A spinning lidar stands in a flameproof glass housing on top of a wiring box. This part joins the two.

From the lidar's axis and the box's rim:
- Box: 164 mm square, opening 126 mm, seal cord on a 155 mm square, four M6 threads at ±71 mm.
- On top: a clamp ring with 102.3 mm bore, eight M4 screws on a 154 mm circle, and an O-ring 138 × 2.
- Lidar foot: two M5 screws at ±36 mm across the vehicle. Three M5 screws on a 112 mm circle, one of them straight behind the axis and in line with an M4 screw, hold the housing's pillars. All come from below.
- An 8 mm lead passes up the middle.
- Lenses sit 56 mm above the lidar's foot; their centre must clear a roof 81 mm above the rim.
- The bodywork is 93 mm behind the axis.

At the 15 bar test each pillar pulls 7 kN. Flame paths: 12.5 mm wide, 8 mm past screw holes. 60 a year.

A 36 mm high base puts the lenses' centre 92 mm above the rim, 11 mm over the roof. It is milled from 6061-T6 plate, from both sides, so both sealing faces are flat and no casting pattern is needed.

The body is round, 172 mm across, which stays 7 mm clear of the bodywork. A 10 mm flange reaches out to the four corner screws.

Underneath, a 124 mm room leaves a 12 mm roof. Pressure acts on both sides of that roof, so it carries mainly the pillars' pull. Their screws stand only 6 mm inside the room's wall, which keeps bending small. The lead passes through a 22 mm hole in the middle.

The lower flame path runs 13 mm from the box's opening to its cord. The upper one runs 17 mm from the ring's bore to the O-ring groove, and 9.9 mm past the pillar screws. At the test the box's four screws share about 34 kN.

The model, in build123d:

```python
"""Lidar base."""

import math
from functools import cache
from build123d import *

PITCH = {3: 0.5, 4: 0.7, 5: 0.8, 6: 1, 8: 1.25, 10: 1.5}
CLEAR = {3: 3.4, 4: 4.5, 5: 5.5, 6: 6.6, 8: 9, 10: 10.5}
LIDAR_BOX = 164
LIDAR_CORNERS = 71
BASE_D, BASE_H, BASE_FLANGE, BASE_ROOF, BASE_ROOM, BASE_LEAD = 172, 36, 10, 12, 124, 22
LIDAR_RING_PCD = 154
LIDAR_CORD, LIDAR_GROOVE_W, LIDAR_GROOVE_DEEP, LIDAR_O_RING = 2, 2.7, 1.5, 138  # seals outside the flame paths
SCANNER_SCREWS = 36
PILLAR_PCD = 112
UP = (Align.CENTER, Align.CENTER, Align.MIN)
CUT = Mode.SUBTRACT


def half_section(*corners):
    """Half section of a turned piece, from corners (diameter, z) or (diameter, z, chamfer)."""
    points = []
    for k, (d, z, *edge) in enumerate(corners):
        here = Vector(d / 2, z)
        beside = [Vector(c[0] / 2, c[1]) for c in (corners[k - 1], corners[(k + 1) % len(corners)])]
        points += [here + (p - here).normalized() * edge[0] for p in beside] if edge else [here]
    with BuildSketch(Plane.XZ) as section:
        Polygon(*points, align=None)
    return section.sketch


@cache
def hole_form(*corners):
    return Solid.revolve(half_section(*corners).face(), 360, Axis.Z)


def point(d, angle=140):
    """Length of a drill's point."""
    return d / 2 / math.tan(math.radians(angle / 2))


def tapped(m, depth, pitches=3):
    """A blind tapped hole under each current location, drilled some pitches deeper than its thread."""
    core, floor = round(m - PITCH[m] + 0.049, 1), depth + pitches * PITCH[m]
    add(hole_form((0, 0), (m, 0), (m, -depth), (core, -depth), (core, -floor), (0, -floor - point(core))), mode=CUT)


def ring(pcd, count, z, start=0, way=1):
    """Places on a bolt circle at height z, looking up (way 1) or down."""
    return [Rot(0, 0, start + 360 * k / count) * Pos(pcd / 2, 0, z) * Rot(90 - 90 * way, 0, 0) for k in range(count)]


with BuildPart() as base:
    with BuildSketch() as flange:
        RectangleRounded(LIDAR_BOX - 2, LIDAR_BOX - 2, 10)
        Circle(BASE_D / 2)
        fillet([v for v in flange.vertices() if abs(Vector(v).length - BASE_D / 2) < 0.01 and min(abs(v.X), abs(v.Y)) > 1], 20)
    extrude(amount=BASE_FLANGE)
    revolve(half_section((0, 0), (BASE_D, 0), (BASE_D, BASE_H, 2), (0, BASE_H)))
    Cylinder(BASE_ROOM / 2, BASE_H - BASE_ROOF, align=UP, mode=CUT)
    with BuildSketch(Plane.XY.offset(BASE_H)):  # O-ring's groove
        Circle((LIDAR_O_RING + LIDAR_CORD + LIDAR_GROOVE_W) / 2)
        Circle((LIDAR_O_RING + LIDAR_CORD - LIDAR_GROOVE_W) / 2, mode=CUT)
    extrude(amount=-LIDAR_GROOVE_DEEP, mode=CUT)
    with GridLocations(2 * LIDAR_CORNERS, 2 * LIDAR_CORNERS, 2, 2):
        Hole(CLEAR[6] / 2)
    with Locations(*ring(LIDAR_RING_PCD, 8, BASE_H)):
        tapped(4, 9.5)
    with Locations((-SCANNER_SCREWS, 0), (SCANNER_SCREWS, 0), *ring(PILLAR_PCD, 3, 0, 90)):
        Hole(CLEAR[5] / 2)
    Hole(BASE_LEAD / 2)

result = base.part
```
